Design the wheel over which a rubber track turns back at the undriven end of a heavy mover. Datum: the axle's centre, in the track's middle plane.

The track has steel cores every 72 mm. It wraps half a turn, with its cord at a radius of 114.6 mm, and the cores' bare backs lie 14.6 mm inside the cord. Two rows of guide horns stand on either side of the middle, 22 mm apart at the cores' backs and 26 mm at their tips.

The wheel sits on a hub with a 67.95 mm pilot. The hub's 104 mm flange bears 7.5 mm to one side of the middle plane and has six M8 threads on an 86 mm circle. A yoke passes 127 mm from the axle's centre.

Peak pull and a ramp together load the wheel with up to 70 kN. Steel runs on steel here, with grit between. 120 are needed each year, and worn ones will be replaced in the field.

Grit between steel cores and a steel rim wears soft metal quickly, so the wheel is cut from 450 HB wear plate. That is hard as sold and needs no heat treatment. A laser cuts disc and windows, then seat and rim are turned.

The rim's radius follows from the track: 114.6 - 14.6 = 100 mm. The plate is 15 mm thick and centred on the track, which leaves about 3.5 mm to the horns on each side. Chamfers of 2.5 mm on the rim help the horns to slide in.

A 68 mm bore on the hub's pilot carries the radial load: 70,000 / (68 x 13.4) = 77 MPa. The six M8 screws only hold the wheel against the flange, and a worn wheel comes off without disturbing the bearings.

Six windows of 36 mm save mass. They are staggered to the screws and leave a 10 mm rim.

The part in build123d (millimetres):

```python
"""Idler."""

import math
from build123d import *

CLEAR = {2.5: 2.9, 3: 3.4, 4: 4.5, 5: 5.5, 6: 6.6, 8: 9, 10: 11, 12: 13.5}
CORE_R = 100
WHEEL_T = 15
IDLER_HUB_D = 68
IDLER_PCD = 86
IDLER_WINDOWS = (144, 36)
TIP_CHAMFER = 2.5


def outline(points):
    """The corners of a half section from (diameter, z) or (diameter, z, chamfer), as (radius, z)."""
    corners = [Vector(p[0] / 2, p[1]) for p in points]
    out = []
    for k, (p, here) in enumerate(zip(points, corners)):
        beside = (corners[k - 1], corners[(k + 1) % len(corners)])
        out += [here + (other - here).normalized() * p[2] for other in beside] if len(p) > 2 else [here]
    return [(v.X, v.Y) for v in out]


def half_section(points):
    with BuildSketch(Plane.XZ) as sketch:
        with BuildLine():
            Polyline(outline(points), close=True)
        make_face()
    return sketch.sketch


def mirrored(points):
    """A half section that is the same at both ends, from its upper end."""
    return [*points, *[(p[0], -p[1], *p[2:]) for p in reversed(points)]]


def ring_of(pcd, count, start=0):
    return [(pcd / 2 * math.cos(math.radians(start + 360 * k / count)), pcd / 2 * math.sin(math.radians(start + 360 * k / count))) for k in range(count)]


IDLER_SCREWS = ring_of(IDLER_PCD, 6)


def wheel_section(bore, r):
    return mirrored([(bore, WHEEL_T / 2, 0.8), (2 * r, WHEEL_T / 2, TIP_CHAMFER)])


IDLER_SECTION = wheel_section(IDLER_HUB_D, CORE_R)

with BuildPart() as wheel:
    revolve(half_section(IDLER_SECTION), Axis.Z)
    with Locations(IDLER_SCREWS):
        Hole(CLEAR[8] / 2)
    with Locations(ring_of(IDLER_WINDOWS[0], 6, 30)):
        Hole(IDLER_WINDOWS[1] / 2)

result = wheel.part
```
